The whole standing half of a rehabilitation machine rides sideways on this part. With the centre of the foot platform as datum, x forward and y left, it rests on four guide blocks, 76 × 63 mm, at x = ±230 and y = 130 and −305, while two 40 mm box beams stiffen it along x = ±230. A tilt drive, 210 × 360 mm in plan, hangs through it at the datum from two plates 228 mm long, screwed down along x = ±152. With the platform, the drive weighs about 40 kg, carries a 150 kg patient and tilts with up to 400 N m. Skirts surround the part on an oval of 413 mm radius, with end centres at y = 120 and −435. A fixed tail 200 mm wide, with a safety edge 8 mm thick on each flank, enters from behind to x = −400, and the part moves ±110 mm across it. Two handrail posts are held by four M10 screws each, round x = −178, y = 405 and x = 318, y = −435, tapped through the part and an 8 mm doubler welded under it; cross beams at y = 300 and −435 take their moment. The slide's drive nut hangs in a bracket at x = 170, y = 129. An energy chain's end, two power supplies, a braking resistor and four earth wires are screwed on too. Sixty are built yearly.

One flat plate can locate blocks, drive and skirts together, so it is laser-cut from 6 mm S235, which also takes the beams' welds. Its outline is the skirts' oval less 1 mm: 824 × 1379 mm.

A 250 × 384 mm well lets the drive hang through. Each side carries half of 190 kg, 932 N, plus 400 N m/0.304 m = 1316 N. At 58 mm from the beam that is 130 N m over 228 mm of plate, or about 100 MPa.

The notch for the tail is 490 mm wide: 200 for the tail, 220 for the travel and 35 mm on each side, of which the tail's safety edge takes 8 and leaves 27 mm clear. Three round holes pass cables, and larger openings lie towards both ends.

Blocks need true seats, and welding warps the plate. Shallow pockets, 1 mm deep, are therefore milled underneath after welding, for the four blocks and the drive nut's bracket.

CAD program (FreeCAD, mm):

```python
"""Base plate. The origin is on the floor under the foot platform's centre; the plate lies from z = 74 to z = 80."""

import math
import FreeCAD as App
import Part
from FreeCAD import Vector

UP = Vector(0, 0, 1)
FRONT = Vector(1, 0, 0)
BOTH = (-1, 1)
CLEARANCE = {4: 4.5, 6: 6.6}
SUNK_HEAD = 2.24


def sin(angle):
    return math.sin(math.radians(angle))


def corners(a, b):
    return [(i * a, j * b) for i in BOTH for j in BOTH]


def pos(x, y, z):
    return App.Placement(Vector(x, y, z), App.Rotation())


def rot(axis, angle):
    return App.Placement(Vector(0, 0, 0), App.Rotation(axis, angle))


DECK_LEFT = 120
DECK_RIGHT = -435
FLOOR_Z = 16
TUBE_H = 30
FACING = 1
GUIDE_Z = FLOOR_Z + TUBE_H - FACING
BLOCK_L = 76
BLOCK_W = 63
BLOCK_H = 30
BLOCK_HOLES = corners(20, 26.5)
SLIDE_Z, STROKE = GUIDE_Z + BLOCK_H, 220
BASE_GUIDE_X = 230
BASE_BLOCK_Y = (130, -305)
SKIRT_GAP = 35
BASE_BLOCKS = [(s * BASE_GUIDE_X, y) for s in BOTH for y in BASE_BLOCK_Y]  # their length runs along y
NUT = (170, 125)  # its length runs along y
NUT_L = 48
NUT_BRACKET_W = 50
BRACKET_HOLES = [(12, s * 17) for s in BOTH]
TAIL_FRONT = -400
TAIL_W = 200
BASE_T = 6
SKIRT_R = 413
BASE_UNDER = SLIDE_Z - FACING
BASE_TOP = BASE_UNDER + BASE_T
MOUTH_W = TAIL_W + STROKE + 2 * SKIRT_GAP
BASE_BLOCK_SCREWS = [(x - b, y + a) for x, y in BASE_BLOCKS for a, b in BLOCK_HOLES]
CHAIN_END = (-286, -300)
CHAIN_SCREWS = [(CHAIN_END[0] + s * 17, CHAIN_END[1]) for s in BOTH]
PIT = (125, 192)
HANGER_SCREWS = [(s * 152, y) for s in BOTH for y in (-90, 0, 90)]
NUT_BRACKET_SCREWS = [(NUT[0] - b, NUT[1] + a) for a, b in BRACKET_HOLES]
RAIL_Z = 1310
RAIL_CENTRE, RAIL_R, RAIL_ANGLE, RAIL_START = (-20, 106), 485, 126, -115
RAIL_X = RAIL_CENTRE[0] + RAIL_R
BOW_R, BOW_ANGLE, BOW_STRAIGHTS = 340, 93.7, (36, 77)
LEFT_POST_AT = (-2.5, -48)
POST_FOOT_T = 20
POST_Z = BASE_TOP + POST_FOOT_T
RAIL_END = pos(*RAIL_CENTRE, RAIL_Z) * rot(UP, RAIL_ANGLE) * pos(RAIL_R, 0, 0)
LEFT_POST = RAIL_END * pos(*LEFT_POST_AT, 0)
BOW_START = pos(RAIL_X, RAIL_START, RAIL_Z) * rot(FRONT, -90)
BOW_END = BOW_START * pos(0, BOW_R, -BOW_STRAIGHTS[0]) * rot(FRONT, BOW_ANGLE) * pos(0, -BOW_R, -BOW_STRAIGHTS[1])
RIGHT_POST_L = (BOW_END.Base.z - POST_Z) / sin(BOW_ANGLE)
RIGHT_POST_END = BOW_END.multVec(Vector(0, 0, -RIGHT_POST_L))
POST_FEET = [LEFT_POST * pos(0, 0, BASE_TOP - RAIL_Z), pos(RAIL_X, RIGHT_POST_END.y, BASE_TOP)]
POST_FOOT_SCREWS = [foot.multVec(Vector(x, s * 25, 0)) for foot in POST_FEET for x in (-185, -110) for s in BOTH]
TRAY_WINDOW = (165, -760, -345)
LUG_REACH = 8
UNITS = {  # length and place of the units that stand on this plate
    "Motor supply": (295, (330, -220)),
    "Logic supply": (215, (280, -260)),
    "Brake resistor": (165, (-310, -545)),
}
UNIT_SCREWS = [(x, y + s * (length / 2 + LUG_REACH)) for length, (x, y) in UNITS.values() for s in BOTH]
TAIL_WAY, SCREEN_WAY, STOP_WAY = (CHAIN_END[0], -240, 44), (345, -560, 24), (-290, 330, 24)  # cable holes in the base plate: x, y, d
FRAME_EARTHS = [(-330 + 18 * k, -365) for k in range(4)]  # inlet, skirt, deck, tray


def bore(places, d):
    """Cylinders through the whole plate."""
    return [Part.makeCylinder(d / 2, BASE_T + 2, Vector(p[0], p[1], BASE_UNDER - 1)) for p in places]


def countersink(places, d):
    return [Part.makeCone(0, d / 2, d / 2, Vector(x, y, BASE_TOP - d / 2)) for x, y in places]


def rounded_box(x, y, w, h, r, z, depth):
    """A box centred on x, y and standing on z, with its upright edges rounded."""
    box = Part.makeBox(w, h, depth, Vector(x - w / 2, y - h / 2, z))
    return box.makeFillet(r, [e for e in box.Edges if e.BoundBox.ZLength > depth / 2])


def window(x, y, w, h, r):
    return rounded_box(x, y, w, h, r, BASE_UNDER - 1, BASE_T + 2)


def oval(r, z):
    """Two circles and the tangents between them."""
    a, b = Vector(r, DECK_LEFT, z), Vector(-r, DECK_LEFT, z)
    c, d = Vector(-r, DECK_RIGHT, z), Vector(r, DECK_RIGHT, z)
    return Part.Face(Part.Wire([
        Part.Arc(a, Vector(0, DECK_LEFT + r, z), b).toShape(),
        Part.LineSegment(b, c).toShape(),
        Part.Arc(c, Vector(0, DECK_RIGHT - r, z), d).toShape(),
        Part.LineSegment(d, a).toShape(),
    ]))


def make_base_plate():
    plate = oval(SKIRT_R - 1, BASE_UNDER).extrude(Vector(0, 0, BASE_T))
    openings = [
        window(0, 0, 2 * PIT[0], 2 * PIT[1], 20),
        window(0, (TRAY_WINDOW[1] + TRAY_WINDOW[2]) / 2, 2 * TRAY_WINDOW[0], TRAY_WINDOW[2] - TRAY_WINDOW[1], 12),
        window(TAIL_FRONT + 8 - 50, 0, 100, MOUTH_W, 10),  # room for the tail's mouth
        window(80, 400, 200, 130, 40),
    ]
    for x, y, d in (TAIL_WAY, SCREEN_WAY, STOP_WAY):
        openings += bore([(x, y)], d)
    plate = plate.cut(openings)

    for x, y in BASE_BLOCKS:
        plate = plate.cut(rounded_box(x, y, BLOCK_W + 7, BLOCK_L + 8, 8, BASE_UNDER, FACING))
    plate = plate.cut(rounded_box(NUT[0], NUT[1] + 4, NUT_BRACKET_W + 14, NUT_L + 6, 8, BASE_UNDER, FACING))
    plate = plate.removeSplitter()

    holes = bore(BASE_BLOCK_SCREWS + NUT_BRACKET_SCREWS, CLEARANCE[6])
    holes += bore(CHAIN_SCREWS, CLEARANCE[4])
    holes += bore(HANGER_SCREWS, 6)
    holes += bore(FRAME_EARTHS, 5)
    holes += bore(UNIT_SCREWS, 4)
    holes += bore(POST_FOOT_SCREWS, 10)
    plate = plate.cut(holes)
    plate = plate.cut(countersink(NUT_BRACKET_SCREWS, 6 * SUNK_HEAD) + countersink(CHAIN_SCREWS, 4 * SUNK_HEAD))
    return plate.removeSplitter()


result = make_base_plate()
Part.show(result)
```
